Please design the cam that lifts a braked drive wheel off the floor, so that a dead vehicle can be pushed away. Two per vehicle, 300 a year.

All heights are from the axis of its shaft, which is 15.96 mm in diameter and fixed to the cam. A steel plate lies 19 mm below. The underside of the wheel's spring shelf is 50 mm above when the vehicle stands, and comes down to 20 mm when the wheel drops into a hollow. A stowed cam must never touch it.

Turned up by hand, the cam must hold the shelf 6.5 mm higher than standing, against about 530 N from the springs and the wheel's weight, and stay there without a latch. Turning it takes about 17 N m. Stowed, it must lie still by itself while driving.

There is room for 10 mm of thickness along the shaft.

The cam works in one plane, so I cut it flat from 8 mm mild steel, S235, and weld it to its shaft.

The lever's rounded tip is centred 49 mm from the axis and is 16 mm wide. Straight up it reaches 57 mm. It goes on to 98 degrees, where it still holds the shelf at 56.5 mm. There the springs push it further over instead of back.

A short heel stops it: 18 mm long between centres and 8 mm wide, set so that it meets the plate 19 mm below at exactly that angle. The spring force itself is the latch.

Stowed, the lever rests on the same plate, 13 degrees below level, and its own weight keeps it there. The heel then stands highest, 18.7 mm above the axis, and still clears the shelf at its lowest.

Even if the lever took the full 17 N m in bending, 8 x 16² / 6 = 341 mm³ gives 50 MPa.

The part in CadQuery (millimetres):

```python
"""Lift cam. Its lever lies along x. Raised, it holds the wheel 4 off the floor, and the springs press its heel on the drive plate."""

import math
import cadquery as cq

PAN_T = 4
PAN_TOP = 60
AXLE_Z = 75
PIVOT_Z = AXLE_Z
PIVOT_PIN_D = 16
PLATE_TOP = PAN_TOP - PAN_T
CAM_T, CAM_HUB_D, CAM_LEVER, CAM_HEEL, CAM_UP = 8, 28, (49, 16), (18, 8), 98  # lever and heel: length between centres, width
BLOCK_FOOT = PLATE_TOP - PIVOT_Z


def cam_angle(length, width):
    """How far below level a lobe of the cam points when it lies on the drive plate."""
    return math.degrees(math.asin((-BLOCK_FOOT - width / 2) / length))


cam = cq.Workplane("XY").circle(CAM_HUB_D / 2).extrude(CAM_T / 2, both=True)
for (length, width), angle in ((CAM_LEVER, 0), (CAM_HEEL, 180 + cam_angle(*CAM_HEEL) - CAM_UP)):
    cam = cam.union(
        cq.Workplane("XY")
        .polarArray(length / 2, angle, 360, 1)
        .slot2D(length + width, width)
        .extrude(CAM_T / 2, both=True)
    )
cam = cam.faces(">Z").workplane(origin=(0, 0, 0)).hole(PIVOT_PIN_D + 0.2)

result = cam
```
